- Purpose: releases five toy darts one after another, by lifting five sprung acetal catches, 72 degrees apart.
- All positions along the axis count forward from the gear case's seam, in mm.
- Catches: 18.3 to 20.9. Their rounded tips rest 5.3 from the axis. A dart is free after 0.85 of lift; 1.8 is the most a catch can move. Never touch two at once.
- Room round the cam: radius 7.1, ending at a plate at 20.9.
- Front bearing: a 4.75 hole in the case wall, 11.7 to 13.3.
- Drive wheel: hub from 5.5 to 11.0. Index wheel: bore from -5.5 back to -12, held by a 1.7 x 6 screw; its hub turns in the case's rear wall and so bears the shaft's tail. Both must sit at a fixed angle to the cam without being set.
- Torque: 92 mN m running, 0.46 N m if the motor stalls.
- Yearly need: 100,000.

One moulding carries the lobe and the whole shaft, so no joint can slip between them. The catches are acetal, so this is nylon: nylon 6 with 30% glass, for the shaft's strength.

The lobe reaches 6.8 mm from the axis and lifts a tip by about 1.5 mm, between the 0.85 needed and the 1.8 allowed. Its base circle, 4.8 mm in radius, clears the resting tips by half a millimetre. The nose has a radius of only 1 mm, so the lobe touches a tip for about 25 degrees to either side. Parked midway, 36 degrees from two catches, it touches neither.

The gate sits on the front face, which stops 0.7 mm short of the plate. A 7 mm hub behind the lobe ends 0.2 mm off the case wall. The shaft is 4.6 mm thick, round in the bearing and flatted from 11.0 mm back; that flat sets both wheels' angles. At stall the flatted part, taken as 4 mm round, sees 16 x 460 / (π x 4³) = 37 MPa in shear; running, it sees 7. Plain nylon 6 bears 37 when dry, but damp it yields at about 25, so a stall could twist the shaft for good. With 30% glass it bears about 60 even when damp, 1.6 times what a stall asks. Glass is harder on acetal, so the catches' wear must be tried with it, and that of the front bearing's hole too. A 3.4 mm hole cores the thick front end, and a pilot hole in the tail takes the screw.

CAD program (CadQuery, mm):

```python
"""Trip cam, in nylon 6 with 30% glass. Lifts each catch in turn; the flat of its shaft clocks the drive wheel and the index wheel."""

import math
import cadquery as cq

DRAFT = 1
WALL = 1.6
SMALL_PILOT = 1.4
END_PLAY = 0.2
GATE_ROOM = 0.7
FACE = 3
COLLAR = 0.5
GEAR_HUB = 6.4
STEP = FACE + COLLAR
STACK = [k * STEP - FACE / 2 for k in range(3)]  # where the gear train's wheels begin; the last is the drive wheel
BREECH_Y = 95
CATCH_T = 2.6
CATCH_SCREW_L = 6
CATCH_PLAY = 0.25  # between a catch and its cover
TRIP_BASE, TRIP_LOBE, TRIP_NOSE, TRIP_SHAFT = 4.8, 6.8, 1, (4.6, 1.7)
INDEX_W = (-5.5, -10.6, -13.6)
INDEX_FLOOR = 1.6
FIRE_Y, FIRE_DEPTH = 117.5, {1: 11.7, -1: 7.7}
FIRING_HUB_L = FIRE_DEPTH[1] - GATE_ROOM - STACK[2]


def slope(degrees):
    return math.tan(math.radians(degrees))


def belt(w, inset=0):
    """The outline of a belt round the cam's base and nose, moved inward by inset."""
    x = TRIP_LOBE - TRIP_NOSE
    base, nose = TRIP_BASE - inset, TRIP_NOSE - inset
    c = (base - nose) / x
    s = math.sqrt(1 - c**2)
    return (
        cq.Workplane("XY", origin=(0, 0, w))
        .moveTo(base * c, base * s)
        .threePointArc((-base, 0), (base * c, -base * s))
        .lineTo(x + nose * c, -nose * s)
        .threePointArc((x + nose, 0), (x + nose * c, nose * s))
        .close()
        .val()
    )


def post(d, w0, w1, draft=DRAFT):
    """A round post along z, d across at w0, narrowing by the draft."""
    length = abs(w1 - w0)
    return cq.Workplane(
        obj=cq.Solid.makeCone(
            d / 2,
            d / 2 - length * slope(draft),
            length,
            cq.Vector(0, 0, w0),
            cq.Vector(0, 0, math.copysign(1, w1 - w0)),
        )
    )


def d_shaft(d, flat, w0, w1):
    """A tapering shaft along z with one flat toward +y."""
    end_flat = flat - abs(w1 - w0) * slope(0.5)
    keep = (
        cq.Workplane("YZ")
        .polyline([(-d, w0), (flat, w0), (end_flat, w1), (-d, w1)])
        .close()
        .extrude(d, both=True)
    )
    return post(d, w0, w1, 0.5).intersect(keep)


CATCH_W = -WALL, -WALL - CATCH_T
COVER_W = CATCH_W[1] - CATCH_PLAY, CATCH_W[1] - CATCH_PLAY - WALL
TRIP_W = FIRE_Y - BREECH_Y - WALL - GATE_ROOM, FIRE_Y - BREECH_Y + COVER_W[0]
TRIP_FLAT_W, TRIP_END_W = STACK[2] + FIRING_HUB_L, INDEX_W[2] + INDEX_FLOOR

shoulder = FIRE_DEPTH[1] + WALL + END_PLAY
lobe = cq.Solid.makeLoft(
    [belt(TRIP_W[1], (TRIP_W[0] - TRIP_W[1]) * slope(0.5)), belt(TRIP_W[0])], True
)
journal = (
    cq.Workplane("XY", origin=(0, 0, TRIP_FLAT_W))
    .circle(TRIP_SHAFT[0] / 2)
    .extrude(shoulder - TRIP_FLAT_W)
)
cam = (
    cq.Workplane(obj=lobe)
    .union(post(GEAR_HUB + 0.6, TRIP_W[1], shoulder))
    .union(journal)
    .union(d_shaft(*TRIP_SHAFT, TRIP_FLAT_W, TRIP_END_W))
    .cut(post(3.4, TRIP_W[0], shoulder + 1))
    .cut(post(SMALL_PILOT + 0.04, TRIP_END_W, TRIP_END_W + CATCH_SCREW_L, 0.5))
)

result = cam
```
